A cable chain follows a moving slide. Its last link has to be fixed to the slide's top plate by a small part.

Datum: the plate's rear face, level with the chain's top, in line with its last hinge pin.
1. Plate edge: from 8 to 20 mm below the datum, with M3 threads 14 mm below, 10 and 34 mm along from the pin. The face continues below the edge as a removable hood, which must stay free.
2. Chain end: 46 mm wide, 25 mm long from the pin, its centreline 28 mm behind the face. Two M3 holes in its top, 17 mm along, 20 mm apart.
3. Chain and leads pull with up to 20 N in any direction.
4. Yearly need: 200.

The two faces to be joined are at right angles, one upright and one level, so a single fold makes the part. I cut it from 2 mm 5052 sheet and anodise it.

The level leg lies on top of the chain end and reaches 51 mm from the face, across the chain's full width. The upright leg goes down the plate's edge and ends 19 mm below the datum, 1 mm short of the hood, which can so be taken off alone.

At 43 mm long, the bracket takes both edge screws. A pull of 20 N at the chain's centreline bends it by 20 x 28 = 560 N mm; over a modulus of 29 mm³ that is about 20 MPa. Between upright leg and chain 3 mm remain, enough for the M3 button heads. All four holes are 3.4 mm.

The model, in CadQuery:

```python
"""Y tow bracket."""

import cadquery as cq

CLEAR = {3: 3.4, 4: 4.5, 5: 5.5, 6: 6.6, 8: 9}
CARRIAGE_H = 73
X_CARRIAGE_L = 136
ARM_Y = 1004  # middle of the X carriage
BEAM_LEDGE = 24
Y_BACK = ARM_Y - X_CARRIAGE_L / 2 + BEAM_LEDGE
Z_BACK = Y_BACK - CARRIAGE_H
HOOD_D = 50
LINK_W = 46
TONGUE_SCREW = (17, 10)
Y_CHAIN_AT = (260, Y_BACK + 5, 500)
SHEET_T = 2
TOW_L = 44
Y_TOW_SCREWS = (10, 34)
Y_TOW_DROP = 14


def both(half, middle=0):
    return middle - half, middle + half


def tow_bracket(reach, drop, screw_y):
    """An angle on the face x = 0 that holds a chain's moving end under z = 0, its last pin at y = 0."""
    tip = -drop - 5
    end = -reach - LINK_W / 2
    middle_y = (1 + TOW_L) / 2
    tongue_holes = (
        cq.Workplane("XY")
        .pushPoints([(x, TONGUE_SCREW[0]) for x in both(TONGUE_SCREW[1], -reach)])
        .circle(CLEAR[3] / 2)
        .extrude(SHEET_T)
    )
    face_holes = (
        cq.Workplane("YZ")
        .pushPoints([(y, -drop) for y in screw_y])
        .circle(CLEAR[3] / 2)
        .extrude(-SHEET_T)
    )
    return (
        cq.Workplane("XZ", origin=(0, 1, 0))
        .polyline([(0, tip), (0, SHEET_T), (end, SHEET_T), (end, 0), (-SHEET_T, 0), (-SHEET_T, tip)])
        .close()
        .extrude(-(TOW_L - 1))
        # the bend, with an inner radius of one thickness
        .edges(cq.selectors.NearestToPointSelector((-SHEET_T, middle_y, 0)))
        .fillet(SHEET_T)
        .edges(cq.selectors.NearestToPointSelector((0, middle_y, SHEET_T)))
        .fillet(2 * SHEET_T)
        .cut(tongue_holes)
        .cut(face_holes)
    )


result = tow_bracket(Y_CHAIN_AT[1] - Z_BACK - HOOD_D, Y_TOW_DROP, Y_TOW_SCREWS)
```
